Cables leaving the back of a rack server need something to be tied to. This part spans the rack behind the server and also keeps the tails of its two support rails upright and at their spacing.

Datum: rack centreline, mid-unit, and the rear face of the brackets that carry the part.

- Brackets: M5 screws 234 mm to each side, at mid-height and 15.875 mm above.
- It can also go straight on rack posts, with M5 threads 232.55 mm to each side at the same heights.
- Width at most 482.6 mm, height at most 44.45 mm.
- Carries 1 kg of cables, tied with straps at the middle and near both ends.
- At least a third of the face toward the server stays open for its exhaust.
- No sharp corners where cables lie.
- Dry indoor use; 4,000 a year.

A flat strip 468 mm between its screws would be floppy fore and aft, so I bend one long angle from 1.52 mm S235: an upright 43.6 mm high and a shelf reaching 43.6 mm back for the cables to lie on.

Each leg has eight 31.8 mm holes, and three of 25.4 mm in the middle and near the ends. The smaller ones leave room for a 28 x 4.8 mm strap slot beside them. In the upright this opens 39% of the face.

The shelf stops at 448 mm, and only the upright runs on to 482.6 mm as ears. The ears are cut away underneath, so the bend ends clear of them. Two 9 x 7 mm slots in each ear accept both screw spacings. The shelf's rear corners are rounded 6 mm for the cables.

Few hole sizes and a single bend suit a turret punch and brake at 4,000 a year. Brushing takes off the burrs before zinc plating.

CAD program (CadQuery, mm):

```python
"""Cable bar. Origin: the middle of the heel. The upright stands along z, the shelf points to -y."""

import cadquery as cq

PANEL_W, PANEL_H = 482.6, 43.6
HOLE_STEP = 15.875
UNIT_HOLES = (-HOLE_STEP, 0, HOLE_STEP)  # from the middle of a unit
T, BEND_R = 1.52, 1.25  # 16 gauge
CORNER_R = 2
EAR_SLOT_L, EAR_SLOT_W, EAR_SLOT_SPAN = 9, 7, 467.5  # under the screw heads
SHELF_L, SHELF_W, SHELF_R = 448, 43.6, 6
NOTCH_LOW, NOTCH_HIGH, NOTCH_FLAT, NOTCH_R = 4, 12.5, 4.5, 1
BAR_PITCH, BAR_HALF_COUNT = 40.6, 5
BAR_PLACES = range(-BAR_HALF_COUNT, BAR_HALF_COUNT + 1)
STRAP_XS = [n * BAR_PITCH for n in BAR_PLACES if n % BAR_HALF_COUNT == 0]
BIG_XS = [n * BAR_PITCH for n in BAR_PLACES if n % BAR_HALF_COUNT]
BIG_D, BIG_AT = 31.8, 22.5
SMALL_D, SMALL_AT = 25.4, 19.5
STRAP_L, STRAP_W, STRAP_R, STRAP_AT = 28, 4.8, 1.5, 38
BAR_SCREWS = UNIT_HOLES[1:]


# bent sheet, with its heel at the origin
bar = (
    cq.Workplane("YZ", origin=(-SHELF_L / 2, 0, 0))
    .polyline([(0, 0), (-SHELF_W, 0), (-SHELF_W, T), (-T, T), (-T, PANEL_H), (0, PANEL_H)])
    .close()
    .extrude(SHELF_L)
    .edges(cq.selectors.NearestToPointSelector((0, -T, T)))
    .fillet(BEND_R)
    .edges(cq.selectors.NearestToPointSelector((0, 0, 0)))
    .fillet(BEND_R + T)
    .edges("|Z")
    .edges("<Y")
    .fillet(SHELF_R)
)

# ears, cut away underneath
ear_outline = (
    cq.Sketch()
    .polygon([
        (SHELF_L / 2, NOTCH_LOW),
        (SHELF_L / 2 + NOTCH_FLAT, NOTCH_LOW),
        (PANEL_W / 2, NOTCH_HIGH),
        (PANEL_W / 2, PANEL_H),
        (SHELF_L / 2, PANEL_H),
        (SHELF_L / 2, NOTCH_LOW),
    ])
    .vertices("not <X")
    .fillet(CORNER_R)
)
ear = (
    cq.Workplane("XZ")
    .placeSketch(ear_outline)
    .extrude(T)
    .pushPoints([(EAR_SLOT_SPAN / 2, PANEL_H / 2 + z) for z in BAR_SCREWS])
    .slot2D(EAR_SLOT_L, EAR_SLOT_W)
    .cutBlind(T)
)
bar = bar.union(ear).union(ear.mirror("YZ"))
bar = (
    bar.edges("|Y")
    .edges(
        cq.selectors.NearestToPointSelector((-SHELF_L / 2, -T / 2, NOTCH_LOW))
        + cq.selectors.NearestToPointSelector((SHELF_L / 2, -T / 2, NOTCH_LOW))
    )
    .fillet(NOTCH_R)
)

# the same holes and strap slots in both legs
holes = (
    cq.Sketch()
    .push([(x, STRAP_AT) for x in STRAP_XS])
    .rect(STRAP_L, STRAP_W)
    .reset()
    .vertices()
    .fillet(STRAP_R)
    .reset()
    .push([(x, BIG_AT) for x in BIG_XS])
    .circle(BIG_D / 2)
    .reset()
    .push([(x, SMALL_AT) for x in STRAP_XS])
    .circle(SMALL_D / 2)
    .reset()
)
shelf_plane = cq.Plane(origin=(0, 0, 0), xDir=(-1, 0, 0), normal=(0, 0, 1))
for plane in ("XZ", shelf_plane):
    bar = bar.cut(cq.Workplane(plane).placeSketch(holes).extrude(T))

result = bar
```
